Background: on the outside of a humanoid robot's right knee, the end of the hinge pin shows through a hole in the thigh's cover. This part closes the hole and marks the joint. Origin: the knee's axis, in the middle of the leg; x outward, y forward, z up.

- Thigh frame: flat face at x 35, with two M3 threads 22 mm from the axis, at 45° up and forward and opposite.
- Hinge pin: its head is 19 across, ends at x 38.1, and turns with the shin.
- Thigh cover: outer face at x 43, with a 62 mm hole on the axis. The face reaches about 52 mm fore and aft of the axis. Above the knee it swells to x 49 at z 75.
- The thin cover can't take a load.
- Knocks in use; silver paint; 30 a year.

Since the cover can't bear anything, the cap stands on the frame. A ring 61.4 mm across passes through the hole with 0.3 to spare and rests at x 35. The cap's 94 mm disc then floats 0.8 mm off the cover, and a knock goes into the frame.

The ring is 30 mm inside, well clear of the turning pin head. It is thick enough to hold both M3 screws, whose heads are sunk at x 49. The hollow ends 3 mm under the outer face.

PA12 from the powder printer gives ring, disc and counterbores in one piece, smoothed and painted silver. The disc steps in to a raised face with a small dimple in the middle. A tab 30 mm wide runs up over the thigh's cover, its underside at x 49. It ends at z 64.6, short of the swelling; the cover lies at about x 46.5 there, which leaves 2.5 mm. A tab 10 mm longer would end only 0.2 mm off the cover, which print and paint can use up, and a knock on it would then go into the cover.

The part in build123d (millimetres):

```python
"""Right outer knee cap."""

import math
from collections import namedtuple
from functools import cache
from build123d import *

THIGH = 405  # hip centre down to the knee
KNEE_Y = -14  # the knee lies behind the thigh's axis
KNEE_CAP_D, KNEE_CAP_X = 94, (43.5, 57)
CLEARANCE = {2: 2.4, 3: 3.4, 4: 4.5, 5: 5.5, 6: 6.6}
COUNTERBORE = {2: 4.5, 3: 6.5, 4: 7.5, 5: 9, 6: 11}
SUNK_HEAD = {2: 4.5}  # ISO 10642
THIGH_X = (27, 35)  # inner and outer face of the thigh's two sides
X, Y, Z = Vector(1, 0, 0), Vector(0, 1, 0), Vector(0, 0, 1)
CUT = Mode.SUBTRACT


def polar(radius, degrees):
    return radius * math.cos(math.radians(degrees)), radius * math.sin(math.radians(degrees))


def at(origin, z_dir=Z, x_dir=None):
    return Plane(origin=origin, z_dir=z_dir, x_dir=x_dir).location


def outline(corners, radius=0):
    """A face through corners (x, y) or (x, y, radius), each rounded."""
    points, edges, ends = [Vector(c[0], c[1]) for c in corners], [], []
    for k, corner in enumerate(points):
        r = corners[k][2] if len(corners[k]) > 2 else radius
        back, on = (points[k - 1] - corner).normalized(), (points[(k + 1) % len(points)] - corner).normalized()
        half = math.acos(back.dot(on)) / 2
        ends.append((corner + back * (r / math.tan(half)), corner + (back + on).normalized() * (r / math.sin(half) - r), corner + on * (r / math.tan(half))))
    for k, (a, m, b) in enumerate(ends):
        if (b - a).length > 1e-6:
            edges.append(Edge.make_three_point_arc(a, m, b))
        if (ends[(k + 1) % len(ends)][0] - b).length > 1e-6:
            edges.append(Edge.make_line(b, ends[(k + 1) % len(ends)][0]))
    return Face(Wire(edges))


def disc(x, y, radius):
    return Face(Wire.make_circle(radius, Plane((x, y, 0))))


def prism(face, axis, start, end):
    """A face drawn in (y, z), (x, z) or (x, y), run along the axis X, Y or Z."""
    plane = Plane.YZ if axis == X else Plane.XZ if axis == Y else Plane.XY
    return Solid.extrude(face.moved(Pos(axis * start) * plane.location), axis * (end - start))


def pad(face, axis, start, end, mode=Mode.ADD):
    """Extrudes a sketch, or several, into the piece that is being built."""
    add([prism(f, axis, start, end) for f in (face if isinstance(face, list) else [face])], mode=mode)


def holes(places, *steps):
    """The room of a stepped hole at each place; steps: its corners (diameter, z) from the mouth down."""
    section = outline([(0, steps[0][1]), *((d / 2, z) for d, z in steps), (0, steps[-1][1])])
    hole = Solid.revolve(section.moved(Plane.XZ.location), 360, Axis.Z)
    return [hole.moved(p) for p in places]


def cut(*rooms):
    add([solid for room in rooms for solid in (room if isinstance(room, list) else [room])], mode=CUT)


Screws = namedtuple("Screws", "kind size length grip places")


def buttons(size, length, grip, places):
    return Screws("Button screw", size, length, grip, places)


def shell_screws(length, *spots):
    """M3 screws that hold a shell, 6 deep in the frame at each (point, outward direction)."""
    return buttons(3, length, length - 6, [at(p, n) * Pos(0, 0, length - 6) for p, n in spots])


def some(screws, keep):
    return screws._replace(places=[p for p in screws.places if keep(p.position)])


def seen_from(place, screws):
    return screws._replace(places=[place.inverse() * p for p in screws.places])


def clear(screws, sink=0):
    """Clearance holes through what the screws clamp, counterbored if the heads are sunk."""
    shank, head = CLEARANCE[screws.size], COUNTERBORE[screws.size]
    mouth = [(top := SUNK_HEAD[screws.size], 0), (shank, (shank - top) / 2)] if screws.kind == "Countersunk screw" else [(shank, 0)]
    cut(holes(screws.places, *([(head, sink), (head, 0)] if sink else []), *mouth, (shank, -screws.grip)))


def both(point, direction):
    """A spot on the right, and its mirror image."""
    p, n = Vector(point), Vector(direction)
    return [(p, n), (Vector(-p.X, p.Y, p.Z), Vector(-n.X, n.Y, n.Z))]


KNEE = (KNEE_Y, -THIGH)
KNEE_CAP_SCREWS = shell_screws(20, *(spot for a in (45, 225) for spot in both((THIGH_X[1], KNEE_Y + polar(22, a)[0], polar(22, a)[1] - THIGH), X)))


@cache
def knee_cap(tab):
    (inner, outer), r = KNEE_CAP_X, KNEE_CAP_D / 2
    screws = seen_from(Pos(0, *KNEE), some(KNEE_CAP_SCREWS, lambda p: p.X > 0))
    with BuildPart() as part:
        revolve(outline([(inner + 0.3, 0), (inner + 0.3, r), (inner + 7, r, 3), (outer - 3, r - 9), (outer - 3, r - 11), (outer, r - 12), (outer, 0)]), Axis.X)
        pad(disc(0, 0, 30.7) - disc(0, 0, 15), X, THIGH_X[1], inner + 1)
        pad(disc(0, 0, 15), X, inner, outer - 3, CUT)
        pad(disc(0, 0, 4), X, outer - 1, outer, CUT)
        if tab:  # the outer cap's tab lies over the thigh shell, and ends short of its swelling
            pad(outline([(-15, 30), (15, 30), (15, 64), (-15, 64)], 4).moved(Rot(0, 0, -4)), X, inner + 5.5, outer - 2)
        clear(screws, 10)
    return part.part


result = knee_cap(tab=True)
```
